- Upright of the frame inside a robot's torso. Four stand in a rectangle, 130 mm apart across and 140 mm fore and aft.
- Ends: a 3 mm deck below and a 3 mm plate above, 537 mm apart face to face, each held by one M5 × 16 screw along the axis.
- Heights from the lower end: 2 mm carrier sheets lie on the front or rear face, with M4 screws at 172, 352 and 507 mm; side brackets lie on the outer face, with M4 screws at 433 and 493 mm.
- The same piece must serve all four corners.
- Worst load: a 50 N push from the front, the most that it takes to tip the robot, 797 mm above the lower end. That is 50 × 797 / 140 / 2 = 142 N along one post.
- 4,000 a year; hidden, dry.

Flat faces are what the sheets and brackets need, so the post is square bar, 15 × 15 mm in 6063-T6, sawn to 537 mm. A jig guides the drills and taps; nothing is milled.

Strength leaves ample room. Without counting the holes, buckling starts near π² × 69,000 × 4,219 / 537² = 10 kN, against 142 N. The push also bends the posts, since no sheet braces the frame fore and aft below the side brackets. Each post takes 50 / 4 = 12.5 N across its top. Even if only one end held it upright, and an M4 hole left 11 mm of its width there, that would be 12.5 × 537 / (11 × 15² / 6) = 16 MPa, against a yield of about 170 MPa.

The ends are tapped M5, 15 mm deep, for the 13 mm of screw that passes the plates. The M4 holes run right through, three in one direction and two across it. A post can therefore be turned to any corner and still offer a thread on the face that needs it, and one part number does for all four.

The two directions never meet: the closest pair is 14 mm apart in height. The drill point of the upper M5 hole ends about 9 mm above the top cross hole.

The part in build123d (millimetres):

```python
"""Frame post."""

import math
from build123d import *

PANEL_AT = (124, 40, 716)  # the middle of a side panel's rim
PLATE = 3
UPPER_Z = 250
UPPER_TOP = UPPER_Z + PLATE
POST = 15
SHOULDER_Z = 790
CARRIER_BOLTS, SIDE_BOLTS = (425, 605, 760), (PANEL_AT[2] - 30, PANEL_AT[2] + 30)


def peg(at, way, d, length, draft=0.0):
    """A round boss or hole from a point along a way; it widens by the draft."""
    plane, far = Plane(at, z_dir=way), d / 2 + length * math.tan(math.radians(draft))
    return Solid.make_cone(d / 2, far, length, plane) if draft else Solid.make_cylinder(d / 2, length, plane)


def turned(*profile):
    """A solid of revolution about z through (diameter, height) corners."""
    return Solid.revolve(Face(Wire.make_polygon([(d / 2, 0, z) for d, z in profile])), 360, Axis.Z)


def tapped(at, way, d, depth, pitch):
    """A blind tapped hole, drilled three pitches deeper, to the drill's point."""
    core = d - pitch
    hole = turned((0, 0), (d, 0), (d, depth), (core, depth), (core, depth + 3 * pitch), (0, depth + 3 * pitch + 0.3 * core))
    return hole.moved(Plane(at, z_dir=way).location)


POST_L, POST_TAP = SHOULDER_Z - UPPER_TOP, 15

with BuildPart() as post:
    Box(POST, POST, POST_L, align=(Align.CENTER, Align.CENTER, Align.MIN))
    add([tapped((0, 0, z), (0, 0, way), 5, POST_TAP, 0.8) for z, way in ((0, 1), (POST_L, -1))], mode=Mode.SUBTRACT)
    add([peg((0, -POST / 2, z - UPPER_TOP), (0, 1, 0), 4, POST) for z in CARRIER_BOLTS], mode=Mode.SUBTRACT)
    add([peg((-POST / 2, 0, z - UPPER_TOP), (1, 0, 0), 4, POST) for z in SIDE_BOLTS], mode=Mode.SUBTRACT)

result = post.part
```
